A forklift's mast stands on two pins, one at each side of the chassis. Each pin joins a block on the mast to a chassis arm.

- Arm: 60 mm thick, reamed to 70 mm.
- Inside it come a 5 mm shim and then the mast block, also reamed to 70 mm. The block's bore is 140 mm deep and ends at a rail.
- Load: 90 kN across the pin, from the lifted load and the mast's pitch. The mast doesn't swing in service.
- A 6 mm cap closes the arm's outer face, and an M8 screw, 20 mm long, through its middle must hold the pin.
- The pin goes in from outside by hand, with the mast hanging from a crane. It has to come out again for repairs.
- 240 a year.

The load crosses from arm to block over the shim, so the pin bends there as well as shearing. From the arm's middle to the block's face is 35 mm at most. That gives 90 x 35 = 3,150 N m and 94 MPa in a 70 mm pin; shear adds 23 MPa. Tempered 42CrMo4 has plenty in hand and resists bruising when the pin is driven in or out.

I turn it to 69.92 mm, which slides into the reamed bores. At 200 mm long it sits flush with the arm's outer face and uses 135 mm of the block, stopping 5 mm short of the rail. Both ends have a 1 mm chamfer as a lead-in.

The outer end has an M8 thread 16 mm deep. The cap's screw enters it by 14 mm, and with the cap off the same thread takes a puller.

The part in build123d (millimetres):

```python
"""Trunnion pin."""

import math
from build123d import *

TRUNNION_D = 70
TRUNNION_L = 200
THREADS = {3: (0.5, 2.5, 3.4, 5.5, 2, 2.4), 4: (0.7, 3.3, 4.5, 7, 2.8, 3.2), 5: (0.8, 4.2, 5.5, 8, 3.5, 4.7), 6: (1, 5, 6.6, 10, 4, 5.2), 8: (1.25, 6.8, 9, 13, 5.3, 6.8),
           10: (1.5, 8.5, 11, 16, 6.4, 8.4), 12: (1.75, 10.2, 13.5, 18, 7.5, 10.8), 16: (2, 14, 17.5, 24, 10, 14.8), 20: (2.5, 17.5, 22, 30, 12.5, 18)}
CUT = Mode.SUBTRACT
UP, DOWN = Location(), Rot(180, 0, 0)
RIGHT = Plane.XZ.location


def level(z):
    return Pos(0, 0, z)


def rounded_edges(corners, closed=True):
    """Lines and arcs through corners (x, y) or (x, y, radius)."""
    points, ends, edges = [Vector(c[0], c[1]) for c in corners], [], []
    for k, corner in enumerate(corners):
        here = points[k]
        if len(corner) < 3 or not corner[2]:
            ends.append((here, None, here))
            continue
        back, on = (points[k - 1] - here).normalized(), (points[(k + 1) % len(points)] - here).normalized()
        half = math.acos(back.dot(on)) / 2
        reach = corner[2] / math.tan(half)
        ends.append((here + back * reach, here + (back + on).normalized() * corner[2] * (1 / math.sin(half) - 1), here + on * reach))
    for k, (start, middle, end) in enumerate(ends):
        following = ends[(k + 1) % len(ends)][0]
        if middle is not None:
            edges.append(Edge.make_three_point_arc(start, middle, end))
        if (following - end).length > 1e-4 and (closed or k + 1 < len(ends)):
            edges.append(Edge.make_line(end, following))
    return edges


def face_of(corners):
    face = Face(Wire(rounded_edges(corners)))
    return face if face.normal_at().Z > 0 else -face


def spun(profile):
    return Solid.revolve(RIGHT * face_of([(c[0] / 2, *c[1:]) for c in profile]), 360, Axis.Z)


def turned(*profile, place=UP, mode=Mode.ADD):
    """A body of revolution about Z through (diameter, z) or (diameter, z, radius)."""
    add(place * spun(profile), mode=mode)


def tapped(places, size, depth):
    """Blind tapped holes below each place, with their drill points."""
    pitch, core = THREADS[size][:2]
    hole = spun([(0, 0), (size, 0), (size, -depth), (core, -depth), (core, -depth - 3 * pitch), (0, -depth - 3 * pitch - 0.3 * core)])
    add([place * hole for place in places], mode=CUT)


diameter = TRUNNION_D - 0.08
length = TRUNNION_L
thread = 8
ends = 1

with BuildPart() as part:
    turned((0, 0), (diameter - 2, 0), (diameter, 1), (diameter, length - 1), (diameter - 2, length), (0, length))
    tapped([level(length), DOWN][:ends], thread, 2 * thread)

result = part.part
```
